Two blades make up the tail rotor that keeps a model helicopter from spinning under its own main rotor.

- Together they must give 12 N of thrust at 7,200 rpm, in either direction.
- Each is held in a fork with an 11 mm gap, by one M3 bolt 35 mm from the shaft's axis. The fork's cheeks are 13 mm wide, and its bottom lies 8.5 mm inboard of the bolt. A lead-in widens the gap from 4.5 mm outboard of the bolt.
- The main rotor's sweep comes within 145 mm of the tail shaft's axis.
- Expect a pull of about 400 N at the bolt.
- Blades strike grass and are replaced often, so any two must match in weight.
- 2,000 a year, plus spares.

Matching weight and frequent replacement point to moulding: every blade from one cavity comes out nearly alike. Glass-filled nylon is stiff enough at this size and gives a little in grass.

Thrust is needed both ways, so the section is symmetrical, 28 mm in chord and 3.2 mm thick. The tip lies 95 mm beyond the bolt, 130 mm from the shaft, which keeps it clear of the main rotor. The trailing edge is 0.7 mm thick, so that the mould fills.

At the root the blade thickens to 4 mm. Round bosses, 11.5 mm across, build it up to 10.94 mm, so the fork clamps nearly their whole faces, all but a sliver at its lead-in, and not a thin blade. A round end of 6.5 mm radius clears the bottom of the fork. The 3.1 mm hole sees 400 / (3 × 10.9) = 12 MPa from the bolt. The gate is at the root, so the glass fibres tend to lie along the pull.

CAD program (CadQuery, mm):

```python
"""Tail blade."""

import math
import cadquery as cq

SIDES = (1, -1)
DRAFT = 0.7  # degrees, on moulded walls
BLADE_SWELL = 1.45
TAIL_ROTOR_R = 130
TAIL_BOLT = 35
TAIL_GAP = 11
TAIL_ROOT_T = 4
TAIL_BOSS_D = 11.5
TAIL_CHORD = 28
TAIL_LEAD = 7
TAIL_BLADE_T = 3


def drafted(length):
    """What a moulded diameter changes by over this length."""
    return 2 * abs(length) * math.tan(math.radians(DRAFT))


def boss(x, y, root_z, end_z, d):
    """A moulded boss along z, drafted from its root."""
    length = abs(end_z - root_z)
    direction = cq.Vector(0, 0, math.copysign(1, end_z - root_z))
    end_d = d - drafted(length)
    return cq.Workplane(obj=cq.Solid.makeCone(d / 2, end_d / 2, length, cq.Vector(x, y, root_z), direction))


def half_thickness(u, thickness, edge):
    """A symmetric NACA section at the share u of its chord, with a blunt trailing edge."""
    return 5 * thickness * (0.2969 * math.sqrt(u) - 0.126 * u - 0.3516 * u ** 2 + 0.2843 * u ** 3 - 0.1036 * u ** 4) + u * edge / 2


def aerofoil(x, chord, lead, thickness, edge):
    """The section across x, its nose toward -y."""
    shares = [(k / 12) ** 2 for k in range(13)]
    upper = [cq.Vector(x, u * chord - lead, half_thickness(u, thickness, edge)) for u in shares]
    points = [cq.Vector(p.x, p.y, -p.z) for p in upper[:0:-1]] + upper
    return cq.Wire.assembleEdges([
        cq.Edge.makeSpline(points, parameters=list(range(len(points)))),
        cq.Edge.makeLine(points[-1], points[0]),
    ])


def blade_plan(length, chord, lead, taper, rake):
    """Round root with a short neck, straight leading edge, a trailing edge that tapers in to the neck, and a raked tip."""
    trail, r = chord - lead, lead - 0.5
    return (
        cq.Workplane("XY")
        .polyline([
            (0, -r), (taper / 4, -lead - 1), (length - rake, -lead - 1), (length, trail + 1),
            (taper + 2, trail + 1), (r, lead + 1), (0, r),
        ])
        .threePointArc((-r, 0), (0, -r))
        .close()
    )


def blade_blank(length, chord, lead, thickness, edge, root_t, root, taper, rake):
    """A blade along +x from its bolt: the section swells toward the root, where it is cut to two flats."""
    swollen = BLADE_SWELL * root_t
    stations = [(-lead - 1, swollen), (root[0], swollen), (root[1], thickness), (length + 1, thickness)]
    loft = cq.Solid.makeLoft([aerofoil(x, chord, lead, t, edge) for x, t in stations], True)
    plan = blade_plan(length, chord, lead, taper, rake).extrude(root_t / 2, both=True)
    return cq.Workplane(obj=loft).intersect(plan)


piece = blade_blank(TAIL_ROTOR_R - TAIL_BOLT, TAIL_CHORD, TAIL_LEAD, TAIL_BLADE_T, 0.7, TAIL_ROOT_T, (8, 22), 26, 3)
for s in SIDES:  # the cheeks clamp these on nearly their whole faces
    piece = piece.union(boss(0, 0, 0, s * (TAIL_GAP / 2 - 0.03), TAIL_BOSS_D))
piece = piece.cut(cq.Workplane("XY").cylinder(TAIL_GAP, 1.55))

result = piece
```
